In a robot hand's planetary gear, four planets hang under a carrier, each on its own pin. Please design that pin; we need 80 a year.

From the carrier's lower face downward come a 0.3 mm shim, then the planet, 4 mm wide, with a PTFE-lined bush of 4 mm bore and 5.5 mm outside. The frame's floor lies 3.7 mm below the planet, but round the gear's axis a boss of 18.6 mm diameter rises to 0.7 mm below it. Upward, the carrier is 6.3 mm thick, with a 3.97 mm hole right through, and a flange lies 0.2 mm above its back.

The pin also keeps its planet from dropping. The carrier gives up to 25 N m, shared by four pins at 13.2 mm radius. The gear is greased.

Each pin takes 25 N m / (4 × 13.2 mm) = 473 N, if the planets share evenly. That is 30 MPa on the bush. The load acts about 2.35 mm below the carrier, so the pin bends with 473 N × 2.35 mm / 6.24 mm³ = 178 MPa. 42CrMo4 carries that easily, and the pin is turned and ground for its bush.

One shank of 3.99 mm serves both fits: it turns freely in the bush and is 0.02 mm tight in the carrier. It is pressed in from below until its chamfered tip is flush with the carrier's back, so it stays 0.2 mm clear of the flange. The long 6.3 mm seat keeps the overhung pin square.

A head 7 mm across and 0.8 mm thick holds up bush and planet. It reaches lower than the top of the frame's boss, and passes beside it with 13.2 − 3.5 − 9.3 = 0.4 mm to spare. Flush pressing puts it 4.4 mm below the carrier, which leaves shim and planet 0.1 mm of end play without any measuring.

The model, in CadQuery:

```python
"""Planet pin."""

import cadquery as cq

LEAD_IN = 0.3
PLANET_BUSH = (4, 5.5, 4)
OUTPUT_BEARING = (40, 51, 5)  # crossed roller bearing on the carrier: bore, outside, width
NIP = 0.2  # each of its rings stands this far out of its seat, so that the screws clamp it
BUSH_PLAY = 0.02
END_PLAY = 0.05
SHIM = 0.3
PLANET_HEAD_D = 7
PLANET_HEAD_H = 0.8
GEAR_Z = 28.7
GEAR_W = 4
OUTPUT_Z = 34.5
OUTPUT_TOP = OUTPUT_Z + OUTPUT_BEARING[2]

SUN_TOP = GEAR_Z + GEAR_W
CARRIER_Z, CARRIER_TOP = SUN_TOP + SHIM, OUTPUT_TOP - NIP
CARRIER_T = CARRIER_TOP - CARRIER_Z
PLANET_PIN_R, PLANET_PIN_FOOT, PLANET_PIN_TOP = (PLANET_BUSH[0] - BUSH_PLAY / 2) / 2, -2 * END_PLAY, GEAR_W + SHIM + CARRIER_T
PLANET_PIN = [
    (0, PLANET_PIN_FOOT - PLANET_HEAD_H),
    (PLANET_HEAD_D / 2 - LEAD_IN, PLANET_PIN_FOOT - PLANET_HEAD_H),
    (PLANET_HEAD_D / 2, PLANET_PIN_FOOT - PLANET_HEAD_H + LEAD_IN),
    (PLANET_HEAD_D / 2, PLANET_PIN_FOOT),
    (PLANET_PIN_R, PLANET_PIN_FOOT),
    (PLANET_PIN_R, PLANET_PIN_TOP - LEAD_IN),
    (PLANET_PIN_R - 0.15, PLANET_PIN_TOP),
    (0, PLANET_PIN_TOP),
]


def make_planet_pin():
    """Pressed through the carrier until it is flush with its back.
    z points up from the lower face of the planet when that touches its shim, 4.3 mm below the carrier."""
    return cq.Workplane("XZ").polyline(PLANET_PIN).close().revolve(360, (0, 0, 0), (0, 1, 0))


result = make_planet_pin()
```
